- A robot's turret turns just over 340° on its base. At the two ends of that range a lug on the turret arrives here from opposite sides. This part passes the lug's blow to the rubber block beyond.
- Datum: pivot axis, horizontal, on the base. The pivot is a 20 mm shoulder screw with 25.5 mm between the base and its head.
- Blocks: one each side, faces upright at 27 mm from the axis, from 22 to 82 mm above it, 25 mm wide.
- Lug: 44 mm wide, upright sides, lower edge 90 mm above the axis and upper edge 120 mm. At either end its leading side stops just past the pivot's axis.
- The part swings freely, and should lie flat on a block at 10° of lean.
- Worst stop: 20 kN from the lug.
- Spatter and dust; no regular oiling.
- Yearly need: 400.

I make it a tapered lever. Each flank runs 27 mm from the pivot axis and leans in by 10°, so when the lever tips 10° that flank stands upright and lies flat on the whole block. The head reaches 110 mm up and overlaps the lug by 20 mm. Under it the neck draws in to 22 mm, to clear the lug's lower edge. The head's corners have a 6 mm radius, since they take the contact.

The lug pushes about 104 mm up, 22 mm above the block's top. There the lever is 25.9 mm wide and 25 thick: 20,000 × 22 / 2,795 mm³ = 157 MPa, and slightly more just below. C45 plate carries that; mild steel would leave little margin.

The profile is laser-cut from 25 mm plate. Rolled plate can be a millimetre over its size and would then jam under the screw's head, so one face is milled until the lever is no thicker than 25 mm. That leaves at least 0.5 mm of end play. A laser-cut hole is too rough for a pivot, so the 20 mm hole is bored on the mill. The lever is blackened, as paint would jam it.

CAD program (build123d, mm):

```python
"""Stop lever, drawn lying flat: the pivot's axis is Z, and the head, which stands upward on the robot, points to +Y."""

import math
from collections import namedtuple
from build123d import *

LEAD_IN = 0.5
PITCH = {3: 0.5, 4: 0.7, 5: 0.8, 6: 1, 8: 1.25, 10: 1.5, 12: 1.5, 16: 2, 20: 1.5}  # M12 and M20 are the fine threads of glands and plugs
UP = (Align.CENTER, Align.CENTER, Align.MIN)
DOWN = (Align.CENTER, Align.CENTER, Align.MAX)


def polar(r, angle, centre=(0, 0)):
    return centre[0] + r * math.cos(math.radians(angle)), centre[1] + r * math.sin(math.radians(angle))


def facing(way, level, spots=((0, 0),)):
    """Places on a face that looks along way, at that level; spots are the other two coordinates. Their z points out of the work."""
    k = "XYZ".index(way[1])
    normal = tuple(int(way[0] + "1") * (i == k) for i in range(3))
    return [Plane((*s[:k], level, *s[k:]), (0, 1, 0) if k == 0 else (1, 0, 0), normal).location for s in spots]


Cut = namedtuple("Cut", "kind places size depth cored", defaults=[0])
LEVER_T = 25
LEVER_HALF = 27
LEVER_LEAN = 10
LEVER_FLANK, LEVER_HEAD, LEVER_HEAD_HALF, LEVER_HEAD_R = 88, 104, 16, 6
PIVOT_D = 20


def tangents(circles, inset=0):
    """The straight runs of a band laid anticlockwise round circles (u, v, r); a negative r is a hollow."""
    runs = []
    for (u0, v0, r0), (u1, v1, r1) in zip(circles, circles[1:] + circles[:1]):
        angle = math.degrees(math.atan2(v1 - v0, u1 - u0) - math.acos((r0 - r1) / math.hypot(u1 - u0, v1 - v0)))
        runs.append((polar(r0 - inset, angle, (u0, v0)), polar(r1 - inset, angle, (u1, v1))))
    return runs


def band(circles, inset=0):
    """The face inside that band."""
    runs, edges = tangents(circles, inset), []
    for (a, b), (c, _) in zip(runs, runs[1:] + runs[:1]):
        edges += [Edge.make_line(a, b), Edge.make_tangent_arc(b, Vector(b) - Vector(a), c)]
    return Face(Wire(edges))


def rounded(corners):
    """A polygon whose corners (u, v) may have a radius as a third number."""
    with BuildSketch() as sketch:
        Polygon(*[c[:2] for c in corners], align=None)
        for corner in corners:
            if len(corner) > 2:
                fillet(sketch.vertices().sort_by_distance(corner[:2])[0], corner[2])
    return sketch.sketch


def spun(corners, place=Location()):
    """A body of revolution from corners (r, z), about the z of its place."""
    with BuildPart() as part:
        revolve(Plane.XZ * rounded(corners), Axis.Z)
    return place * part.part


def tap_drill(d):
    return round(d - PITCH[d] + 0.01, 1)


def cutter(cut):
    with BuildPart() as part:
        if cut.kind == "flat":
            with BuildSketch():
                RectangleRounded(*cut.size)
            extrude(amount=cut.depth)
        elif cut.kind == "slot":
            with BuildSketch():
                SlotOverall(*cut.size, rotation=90)
            extrude(amount=cut.depth)
        elif cut.kind in ("seat", "spot"):
            Cylinder(cut.size / 2, cut.depth, align=UP)
        elif cut.kind == "bore":
            add(spun([(0, 0), (cut.size / 2, 0), (cut.size / 2, cut.depth - LEAD_IN), (cut.size / 2 + LEAD_IN + 0.5, cut.depth + 0.5),
                (0, cut.depth + 0.5)]))
        else:
            Cylinder(cut.size / 2, cut.depth, align=DOWN)
            if cut.kind == "tap":
                Cylinder(tap_drill(cut.size) / 2, cut.depth + 2 * PITCH[cut.size], align=DOWN)
            if cut.kind == "ream":
                Cylinder(cut.size / 2 - 0.1, cut.depth + 1, align=DOWN)
    return part.part


def machine(cuts):
    """Takes the machined features out of the part that is being built."""
    for cut in cuts:
        tool = cutter(cut)
        add([place * tool for place in cut.places], mode=Mode.SUBTRACT)


def punch(spots, d):
    """Round holes in the sketch that is being drawn."""
    with Locations(*spots):
        Circle(d / 2, mode=Mode.SUBTRACT)


Plate = namedtuple("Plate", "outline t holes slots cuts", defaults=[[], []])
LEVER_SIDE = [(*polar(LEVER_FLANK, 90 + LEVER_LEAN, polar(LEVER_HALF + LEVER_HEAD_R, LEVER_LEAN)), -LEVER_HEAD_R),
    (LEVER_HEAD_HALF - LEVER_HEAD_R, LEVER_HEAD, LEVER_HEAD_R)]
STOP_LEVER = Plate([(0, 0, LEVER_HALF), *LEVER_SIDE, *[(-u, v, r) for u, v, r in LEVER_SIDE[::-1]]], LEVER_T, [],
    cuts=[Cut("bore", facing("+Z", -1), PIVOT_D, LEVER_T + 1)])
plate = STOP_LEVER

with BuildPart() as part:
    with BuildSketch():
        if len(plate.outline) > 1:
            add(band(plate.outline))
        else:
            Circle(plate.outline[0][2])
        for spots, d in plate.holes:
            punch(spots, d)
        for spots, length, width in plate.slots:
            with Locations(*spots):
                SlotOverall(length, width, mode=Mode.SUBTRACT)
    extrude(amount=plate.t)
    machine(plate.cuts)

result = part.part
```
